A coreless motor in a servo needs a pinion on its shaft. Measure from the motor's front face.

- Shaft: Ø1.5, ending at 3.7 mm, with a flat 0.55 mm from the axis over the last 2.5 mm.
- Mating wheel: steel, module 0.3, 55 teeth, 20°, shift −0.35, centres 9.75 mm, face from 2.2 to 3.2 mm. Ratio 55:10.
- The motor is pushed in endways with the pinion fitted, through a Ø4.2 hole, and the teeth must find the wheel, which is already in place.
- 9 mN m at stall, 24,300 rpm unloaded, reversing often.
- The rotor is delicate and must not take a pressing force.
- Greased; 5,000 a year.

The tooth force is 0.009 / 0.0015 = 6 N, some 60 MPa at the root on the wheel's 1 mm face. Brass carries that and is quick to turn, broach and hob.

Ten teeth shifted +0.35 match the wheel and give a tip of 3.81 mm, which passes the 4.2 mm hole with 0.2 mm all round. The shift also lifts the root to 2.46 mm, leaving about 0.47 mm of wall over the shaft. A press fit would strain that wall and the rotor, so the D-shaped bore is 0.02 mm larger than the shaft and the pinion is bonded. The flat takes the torque.

It is 2.5 mm long, the length of the flat, whose end sets its position. The tip has a 0.3 mm chamfer to lead the teeth into mesh; it ends 0.2 mm above the wheel's face.

The part in FreeCAD (millimetres):

```python
"""Motor pinion. Its end toward the motor is z = 0, 1.2 mm in front of the motor's front face."""

import math
import FreeCAD as App
import Part
from FreeCAD import Vector


class Gear:
    """Involute teeth; shift is in modules, and backlash comes off each tooth."""

    def __init__(self, module, teeth, shift, backlash):
        self.module = module
        self.teeth = teeth
        self.shift = shift
        self.backlash = backlash

    @property
    def tip(self):
        return self.module * (self.teeth + 2 + 2 * self.shift)

    @property
    def root(self):
        return self.module * (self.teeth - 2.5 + 2 * self.shift)


PRESSURE_ANGLE, SHIFT = 20, 0.35
FAST_BACKLASH = 0.015
MOTOR_PINION = Gear(0.3, 10, SHIFT, FAST_BACKLASH)  # the finest hob is module 0.3
LEAD_IN = 0.3
MOTOR_SHAFT_D = 1.5
MOTOR_FLAT_Y = 0.55
MOTOR_FLAT_L = 2.5
MOTOR_PINION_L, BOND_PLAY = MOTOR_FLAT_L, 0.02


def polar(radius, angle):
    return Vector(radius * math.cos(angle), radius * math.sin(angle), 0)


def motor_pinion_bore():
    radius = (MOTOR_SHAFT_D + BOND_PLAY) / 2
    flat_y = MOTOR_FLAT_Y + BOND_PLAY / 2
    flat_x = math.sqrt(radius**2 - flat_y**2)
    left, right = Vector(-flat_x, flat_y, 0), Vector(flat_x, flat_y, 0)
    arc = Part.Arc(left, Vector(0, -radius, 0), right).toShape()
    flat = Part.LineSegment(right, left).toShape()
    return Part.Face(Part.Wire([arc, flat]))


def half_tooth(gear, radius):
    """Half the angle that a tooth takes at this radius."""
    pressure, pitch = math.radians(PRESSURE_ANGLE), gear.module * gear.teeth / 2
    thick = gear.module * (math.pi / 2 + 2 * gear.shift * math.tan(pressure)) - gear.backlash
    roll = math.acos(min(1, pitch * math.cos(pressure) / radius))
    return thick / (2 * pitch) + math.tan(pressure) - pressure - math.tan(roll) + roll


def spline(points):
    curve = Part.BSplineCurve()
    curve.interpolate(points)
    return curve.toShape()


def teeth_outline(gear):
    """All teeth, the first on +x; they run a little past the tip circle, which the blank gives."""
    root, tip, step = gear.root / 2, gear.tip / 2 + 0.03 * gear.module, math.tau / gear.teeth
    radii = [root + (tip - root) * k / 5 for k in range(6)]
    edges = []
    for k in range(gear.teeth):
        rise, fall = ([polar(r, k * step + side * half_tooth(gear, r)) for r in radii] for side in (-1, 1))
        edges += [
            spline(rise),
            Part.LineSegment(rise[-1], fall[-1]).toShape(),
            spline(fall[::-1]),
            Part.LineSegment(fall[0], polar(root, (k + 1) * step - half_tooth(gear, root))).toShape(),
        ]
    return Part.Face(Part.Wire(edges))


blank = Part.makeCylinder(MOTOR_PINION.tip / 2, MOTOR_PINION_L)
top_edges = [e for e in blank.Edges if e.BoundBox.ZMin > MOTOR_PINION_L - 1e-4]
blank = blank.makeChamfer(LEAD_IN, top_edges)  # leads it into mesh
# The blank's seam lies in a tooth gap, so that no tooth tip is split
blank.rotate(Vector(0, 0, 0), Vector(0, 0, 1), 180 / MOTOR_PINION.teeth)

along = Vector(0, 0, MOTOR_PINION_L)
pinion = blank.common(teeth_outline(MOTOR_PINION).extrude(along))
pinion = pinion.cut(motor_pinion_bore().extrude(along))

result = pinion
Part.show(result)
```
